Hold a 3.8 kg battery pack down in a delivery robot, and stop it sliding sideways. The pack stands on a tray; the tray's upper face and the pack's centre are the datum. It reaches 115 mm to each side and 105 mm up. An M5 stud stands 131 mm to each side, in line with the centre, 12 mm proud of the tray, and takes a locknut 6.2 mm high. Foam cushions, 4 mm thick, go between your part and the pack's two ends and should be squeezed by about a third. On top of the pack a carrying handle begins 27 mm ahead of the centre and a plug 31 mm behind it; both must stay usable. Cables pass 150 mm out on each side. Jolts reach 2 g in any direction. It comes off at each battery exchange, in a dry compartment. Make 50 a year.

One hat-shaped strip does both jobs: its top holds the pack down and its legs hold the ends. It is cut by laser from 2 mm 5052-H32 and bent four times.

At 30 mm wide it passes between handle and plug with room on both sides. In an upward jolt of 2 g the pack pushes with 75 N. Spread over the 236 mm between the legs, that bends the top with 75 × 236 / 8 = 2.2 N m. The section has 30 × 2² / 6 = 20 mm³, so it sees 110 MPa, and this alloy yields at about 190.

The legs stand 2.8 mm off the pack's ends, which squeezes the 4 mm foam by 30% and takes up the pack's tolerance. The top's underside is 105 mm above the tray, level with the pack. The feet end 142 mm out, short of the cables. Their holes are 6 mm for M5 studs, since four bends add up their errors.

The part in FreeCAD (millimetres):

```python
"""Battery strap."""

import FreeCAD as App
import Part
from FreeCAD import Vector

SIDES = (1, -1)  # left, right


def grid(du, dv, u=0, v=0):
    """The corners of a hole pattern about (u, v); two holes if one pitch is 0."""
    return sorted({(u + a * du / 2, v + b * dv / 2) for a in SIDES for b in SIDES}, reverse=True)


CLEAR = {3: 3.2, 4: 4.5, 5: 5.5, 6: 6.6, 8: 9}  # ISO 273
SEAM = 0.5
SHEET = 2
BATTERY = (230, 110, 105)
BATTERY_Y = -81
STRAP_W = 30
STRAP_X = 142
CUSHION_GAP = 2.8
STRAP_STUDS = grid(262, 0, 0, BATTERY_Y)


def bore(shape, d, z0, z1, at=((0, 0),)):
    """Round holes along Z, cut from a shape."""
    return shape.cut([Part.makeCylinder(d / 2, z1 - z0, Vector(u, v, z0)) for u, v in at])


def folded(line, width, t=SHEET, r=SHEET):
    """Sheet bent at right angles along its middle line in XZ, centred on Y = 0."""
    line = [Vector(u, 0, v) for u, v in line]
    axis = Vector(0, -1, 0)
    normals = [axis.cross(b - a).normalize() for a, b in zip(line, line[1:])]
    mitres = [normals[0], *(a + b for a, b in zip(normals, normals[1:])), normals[-1]]
    faces = {side: [p + m * (side * t / 2) for p, m in zip(line, mitres)] for side in SIDES}
    points = faces[-1] + faces[1][::-1]
    section = Part.Face(Part.makePolygon(points + points[:1]))
    sheet = section.translated(Vector(0, -width / 2, 0)).extrude(Vector(0, width, 0))
    for k, (a, b) in enumerate(zip(normals, normals[1:]), 1):
        for side in SIDES:
            corner = [e for e in sheet.Edges if e.CenterOfMass.distanceToPoint(faces[side][k]) < 1e-4]
            sheet = sheet.makeFillet(r if a.cross(b).dot(axis) * side > 0 else r + t, corner)
    return sheet


x, z = (BATTERY[0] + SHEET) / 2 + CUSHION_GAP, SHEET / 2
half = [(STRAP_X, z), (x, z), (x, BATTERY[2] + z)]
strap = folded(half + [(-u, v) for u, v in reversed(half)], STRAP_W)
strap = bore(strap, CLEAR[5] + SEAM, 0, SHEET, [(u, 0) for u, _ in STRAP_STUDS])

result = strap
Part.show(result)
```
